- Soft pad at the end of an aircraft's landing leg.
- Datum: the screw through the leg's toe.
- The pad sits on a metal bush, 16 mm in diameter and 10 mm long, centred on the screw.
- A leg plate, 1.9 mm thick, lies against each end of the bush. Its toe is round, 10 mm in radius, and the leg rises from it leaning 26 degrees inward.
- The floor is 30 mm below the screw.
- With all legs set alike, it bears 45 N standing and 134 N in a hard landing, on grass, gravel or tarmac.
- It must not turn on the bush or work loose.
- 4,500 a year.

The pad is firm closed-cell EVA, 50 Shore A, foamed in a shut mould that parts in its middle plane. Closed cells keep out water from the grass.

The 15.5 mm bore is stretched over the 16 mm bush. Between the leg plates the foam is 11 mm thick and is squeezed to 10 mm, so it sits tight while the screw tightens on metal.

Each side has a bed 2 mm deep with a round floor of 10 mm radius, in which a toe stands. Bush and toes together bear on about 160 + 76 mm², so the foam sees 0.19 MPa standing and 0.57 MPa at 134 N.

Bush, bore and beds are all round about the screw, so only friction would keep an unbonded pad from turning, and that is too little. In a hard landing with sideways drift, at a friction of 0.5, the floor turns it with 134 x 5 + 67 x 30 = 2,700 N mm, while squeeze, stretch and load hold about 1,400 N mm. The pad is therefore bonded to both leg plates with a polychloroprene contact adhesive for EVA and metal, on the squeezed faces and in the beds: some 480 mm² at 10 mm from the screw, which puts 0.56 MPa on the bond even without friction. Such an adhesive holds 1 MPa or more in shear.

For the bond, the foam's moulded skin is roughened in the beds and the toes are degreased; both are coated and left to dry. The coats grip at first touch, so the pad is lined up beforehand, with the beds' straight edges square to the leg. The screw then presses the bond together. A worn pad has to be cut off.

The pad is 15 mm thick, with a round sole 35 mm in diameter set 5 mm outward of the screw. That leaves 19 mm of foam under the toes. Outer edges are rounded to 3 mm.

The part in build123d (millimetres):

```python
"""Foot. A sponge pad round the bush, with a bed on each side in which a leg plate's toe stands.

The origin is on the screw's axis, midway between the leg plates; x points outward, y up and z along the screw.
"""

import math
from build123d import *

ARM_Z = 345  # height over the floor of the arm tube that the leg is clamped to
DRAFT = 1
CLAMP_SPAN = 31  # between the two screws of a clamp at the leg's head
LEG_H, LEG_W = 345, 150
LEG_CLAMPS = 44
LEG_EAR_R = 4.5
LEG_EDGE, LEG_TOP = LEG_CLAMPS / 2 + LEG_EAR_R, CLAMP_SPAN / 2 + LEG_EAR_R
TOE_R = 10
TOE = (LEG_W - LEG_EDGE - TOE_R, LEG_TOP - LEG_H + TOE_R)
INNER_KNEE, OUTER_KNEE = -86, -78
SPACER_L = 10
FOOT_D, FOOT_T = 35, 15
FOOT_CENTRE = (5, FOOT_D / 2 - ARM_Z - TOE[1])
FOOT_TOP_R = 13
FOOT_WEB = SPACER_L + 1  # between the plates, which squeeze it down to the bush and are bonded to it, so that it can't turn
FOOT_EDGE_R = 3
BUSH_D = 16  # spreads the leg's load over the sponge, and is what the foot's screw tightens on
FOOT_BORE = BUSH_D - 0.5  # stretched over the bush


def shin_slope(side):
    """The angle from plumb of the inner (-1) or outer (1) edge, which runs from its knee to a tangent on the toe."""
    dx, dy = TOE[0] - side * LEG_EDGE, (OUTER_KNEE if side > 0 else INNER_KNEE) - TOE[1]
    return math.atan2(dx, dy) + side * math.asin(TOE_R / math.hypot(dx, dy))


shin = math.degrees(shin_slope(1) + shin_slope(-1)) / 2
sole = Vector(FOOT_CENTRE)
down, flank = sole.normalized(), math.degrees(math.acos((FOOT_TOP_R - FOOT_D / 2) / sole.length))
left, right = down.rotate(Axis.Z, -flank), down.rotate(Axis.Z, flank)
with BuildPart() as foot:
    with BuildSketch():
        with BuildLine():
            ThreePointArc(right * FOOT_TOP_R, -down * FOOT_TOP_R, left * FOOT_TOP_R)
            Line(left * FOOT_TOP_R, sole + left * FOOT_D / 2)
            ThreePointArc(sole + left * FOOT_D / 2, sole + down * FOOT_D / 2, sole + right * FOOT_D / 2)
            Line(sole + right * FOOT_D / 2, right * FOOT_TOP_R)
        make_face()
    extrude(amount=FOOT_T / 2, taper=2 * DRAFT)
    fillet(foot.edges().group_by(Axis.Z)[-1], FOOT_EDGE_R)
    with BuildSketch(Plane.XY.offset(FOOT_WEB / 2)):
        Circle(TOE_R)
        Rectangle(FOOT_D, FOOT_D, rotation=shin, align=(Align.CENTER, Align.MIN))
    extrude(amount=FOOT_T, mode=Mode.SUBTRACT)
    mirror(about=Plane.XY)
    Hole(FOOT_BORE / 2)

result = foot.part
```
